This fitting joins beam, rail, arm and leg at each corner of a cargo drone's frame. x runs across and y along from the aircraft's centre, z from mid-height.

- Beam: ends at x 195, outer face y 408, inside 21 x 66 mm. M5 holes at x 142 and 181.
- Rail: ends at y 246, outer face x 232, inside 36 x 66 mm. M5 holes at y 200 and 234. Both have 2 mm walls and holes at z ±25.
- Arm: spigot 38 x 54 mm, 48 long, corners R8.5. Its shoulder is at (257, 400), pointing 35° from x towards y. It takes M6 from above and below, 24 mm behind the shoulder, and M5 from both sides, 10 mm behind.
- Leg: M6 bolts at (154, 296), (192, 258), (174, 316), (212, 278).
- Cover: M4 at (219, 305).
- Tray and cover seal: z ±35.
- Cables: 10, 10, 5 and 2.5 mm, into the spigot.

The arm lifts 636 N, 760 mm beyond the shoulder. Yearly need: 320.

The arm decides this part. Its 636 N at 760 mm is 483 N m, which the spigot passes on as two forces about 32 mm apart, 15 kN each. On flats of roughly 21 x 24 mm that averages 30 MPa, which is little. But each force also bends the socket's 8 mm roof or floor, which spans 38 mm between the side walls. Taken as a strip 24 mm long, clamped at both ends and loaded on its middle 21 mm, it carries 64 N m, or about 250 MPa. 6061-T6 yields at about 275 MPa, which leaves an arm no margin, so the part must be made of 7075-T6, with about 400 MPa in plate this thick. The socket has 0.1 mm of play and about 7 mm of metal at its thinnest.

Four places would normally need two hands. I make top and bottom alike, with counterbores and cover threads on both faces, so one part turned over fits all four.

The tenons reach 63 mm into the beam and 56 mm into the rail. They bear on the outer walls, where the M5 screws pull, and leave 0.8 mm for epoxy. A 26 mm bore behind the socket takes the cables.

Holes of 38 and 24 mm and a hollow rail tenon save mass. It is milled from a block: both faces, the tenons, then the socket on an angle plate.

CAD program (build123d, mm):

```python
"""Corner."""

import math
from build123d import *

DECK, DEPTH = 800, 70
KEEL = DECK - DEPTH
HALF_W, HALF_L = 232, 408
BEAM_W, RAIL_W, WALL = 25, 40, 2
BEAM_END, RAIL_END = 195, 246
BEAM_SCREWS, RAIL_SCREWS, SCREW_Z = (142, 181), (200, 234), 25
BEAM_TENON, RAIL_TENON, TENON_PLAY = 63, 56, 0.8
SEAM, SPLAY = (257, 400), 35
NOSE_W = 52
BEVEL = 10
CORNER_BEVELS = [(NOSE_W / 2, -18, 5), (-NOSE_W / 2, -32, 5)]
NOSE_SLOT, NOSE_SLOT_AT = (42, 5, 1), (-25, -10)
SPIGOT_W, SPIGOT_H, SPIGOT_L, SPIGOT_R, SPIGOT_PLAY = 38, 54, 48, 8, 0.1
STUB_TOP_SCREW, STUB_SIDE_SCREW = -24, -10
CABLE_WAY = 26
TRAY_T = 2
LEG_TOP = (180, 284, KEEL - TRAY_T)
LEG_BOLTS = [(along, across) for along in (-10, 18) for across in (-27, 27)]
COVER_SCREW = (219, 305)
PITCH = {3: 0.5, 4: 0.7, 5: 0.8, 6: 1.0, 8: 1.0, 16: 1.5}  # M8 and M16 are fine threads
CLEAR = {3: 3.4, 4: 4.5, 5: 5.5, 6: 6.6}
CUT, UP = Mode.SUBTRACT, (Align.CENTER, Align.CENTER, Align.MIN)
SIDES = (1, -1)
X, Y, Z = Vector(1, 0, 0), Vector(0, 1, 0), Vector(0, 0, 1)
SIDE_VIEW = Plane(origin=(0, 0, 0), x_dir=X, z_dir=-Y)


def outline(corners):
    """A polygon through (x, y) or (x, y, corner radius)."""
    points = [c[:2] for c in corners]
    if sum(a[0] * b[1] - a[1] * b[0] for a, b in zip(points, points[1:] + points[:1])) < 0:
        points.reverse()
    with BuildSketch() as sketch:
        Polygon(*points, align=None)
        for x, y, radius in (c for c in corners if len(c) > 2):
            fillet(sketch.vertices().sort_by_distance((x, y, 0))[0], radius)
    return sketch.sketch


def hull(*circles):
    """The outline round circles (x, y, radius), given anticlockwise; radius 0 is a corner."""
    touches = []
    for (x0, y0, r0), (x1, y1, r1) in zip(circles, circles[1:] + circles[:1]):
        out = math.atan2(y1 - y0, x1 - x0) - math.acos((r0 - r1) / math.hypot(x1 - x0, y1 - y0))
        touches += [(x + r * math.cos(out), y + r * math.sin(out)) for x, y, r in ((x0, y0, r0), (x1, y1, r1))]
    with BuildSketch() as sketch:
        with BuildLine():
            for k, (_, _, radius) in enumerate(circles):
                start, end = Vector(touches[2 * k]), Vector(touches[2 * k + 1])
                Line(start, end)
                if radius:
                    TangentArc(start, touches[2 * k - 1], tangent=start - end)
        make_face()
    return sketch.sketch


def oblong(w, h, radius=0, at=(0, 0)):
    return Pos(*at) * outline([(sx * w / 2, sy * h / 2, radius)[:3 if radius else 2] for sx, sy in ((1, 1), (-1, 1), (-1, -1), (1, -1))])


def slot(length, width, at=(0, 0), angle=0):
    reach = (length - width) / 2
    return Pos(*at) * Rot(0, 0, angle) * hull((-reach, 0, width / 2), (reach, 0, width / 2))


def prism(sketch, start, end, plane=Plane.XY, mode=Mode.ADD):
    extrude(plane.offset(start) * sketch, amount=end - start, dir=plane.z_dir, mode=mode)


def rod(points, way, d, length, mode=Mode.ADD):
    with Locations(*[Plane(p, z_dir=way) for p in points]):
        Cylinder(d / 2, length, align=UP, mode=mode)


def bore(points, way, d, depth, lead_in=0):
    rod(points, way, d, depth, CUT)
    if lead_in:
        with Locations(*[Plane(p, z_dir=way) for p in points]):
            Cone(d / 2 + lead_in, d / 2, lead_in, align=UP, mode=CUT)


def tap(points, way, size, depth):
    """A blind thread, drilled three pitches deeper."""
    bore(points, way, size, depth)
    bore(points, way, size - PITCH[size], depth + 3 * PITCH[size])


def bevels(plane, runs, height):
    """45 degree bevels along the top and bottom edges (y, from x, to x), running out round."""
    for y, x0, x1 in runs:
        for side in SIDES:
            low, high = side * (height / 2 - BEVEL), side * height / 2
            prism(outline([(y, low), (y + BEVEL, high), (y - BEVEL, high)]), x0, x1, Plane(plane.origin, x_dir=plane.y_dir, z_dir=plane.x_dir), CUT)
            with Locations(*[Plane(plane.from_local_coords((x, y, low)), x_dir=plane.x_dir, z_dir=side * Z) for x in (x0, x1)]):
                Cone(0, BEVEL, BEVEL, align=UP, mode=CUT)


SEAM_PLANE = Plane.XY.rotated((0, 0, SPLAY)).shift_origin((*SEAM, 0))
LEG_BOLT_PLACES = [(LEG_TOP[0] + (along + across) / math.sqrt(2), LEG_TOP[1] + (along - across) / math.sqrt(2)) for along, across in LEG_BOLTS]


def on_seam(x, y, z=0):
    return SEAM_PLANE.from_local_coords((x, y, z))


half, nose, slope = DEPTH / 2, NOSE_W / 2, math.tan(math.radians(SPLAY))
front, rear = on_seam(0, nose), on_seam(0, -nose)
tenon_h, beam_t, rail_t = DEPTH - 2 * WALL - TENON_PLAY, BEAM_W - 2 * WALL - TENON_PLAY, RAIL_W - 2 * WALL - TENON_PLAY
rail_mid = HALF_W - WALL - rail_t / 2
inward, across = -SEAM_PLANE.x_dir, SEAM_PLANE.y_dir
with BuildPart() as corner:
    prism(outline([(HALF_W, RAIL_END), (HALF_W, rear.Y - (rear.X - HALF_W) * slope, 7), (rear.X, rear.Y), (front.X, front.Y),
                   (front.X - (front.Y - HALF_L) / slope, HALF_L, 7), (BEAM_END, HALF_L), (BEAM_END, HALF_L - BEAM_W), (216, 354, 7),
                   (134, 297, 8), (185, RAIL_END)]), -half, half)
    bevels(SEAM_PLANE, CORNER_BEVELS, DEPTH)
    # Tenons for beam and rail, bonded with epoxy; the screws draw the outer walls up to them
    prism(oblong(beam_t, tenon_h, 2, (HALF_L - WALL - beam_t / 2, 0)), BEAM_END - BEAM_TENON, BEAM_END, Plane.YZ)
    prism(oblong(rail_t, tenon_h, 2, (rail_mid, 0)), -RAIL_END, RAIL_TENON - RAIL_END, SIDE_VIEW)
    prism(oblong(24, 36, 9, (rail_mid, 0)), 8 - RAIL_END, RAIL_TENON - RAIL_END, SIDE_VIEW, CUT)
    tap([(x, HALF_L - WALL, s * SCREW_Z) for x in BEAM_SCREWS for s in SIDES], -Y, 5, 12)
    tap([(HALF_W - WALL, y, s * SCREW_Z) for y in RAIL_SCREWS for s in SIDES], -X, 5, 12)
    # Socket for the stub, and the cable way behind it
    prism(oblong(SPIGOT_W + SPIGOT_PLAY, SPIGOT_H + SPIGOT_PLAY, SPIGOT_R + 0.5), 0, SPIGOT_L + 1, Plane(on_seam(0, 0), x_dir=across, z_dir=inward), CUT)
    bore([on_seam(0, 0)], inward, CABLE_WAY, 70)
    for side in SIDES:
        bore([on_seam(STUB_TOP_SCREW, 0, side * half)], -side * Z, CLEAR[6], 10)
        bore([on_seam(STUB_SIDE_SCREW, side * nose)], -side * across, CLEAR[5], 10)
        bore([(*p, side * half) for p in LEG_BOLT_PLACES], -side * Z, 11, 6.5)
        tap([(*COVER_SCREW, side * half)], -side * Z, 4, 10)
        prism(slot(*NOSE_SLOT[:2], NOSE_SLOT_AT), side * (half - NOSE_SLOT[2]), side * half, SEAM_PLANE, CUT)
    # Leg bolts and lightening
    bore([(*p, half) for p in LEG_BOLT_PLACES], -Z, CLEAR[6], DEPTH)
    bore([(LEG_TOP[0] + 3, LEG_TOP[1] + 3, half)], -Z, 38, DEPTH)
    bore([(213, 328, half)], -Z, 24, DEPTH)

result = corner.part
```
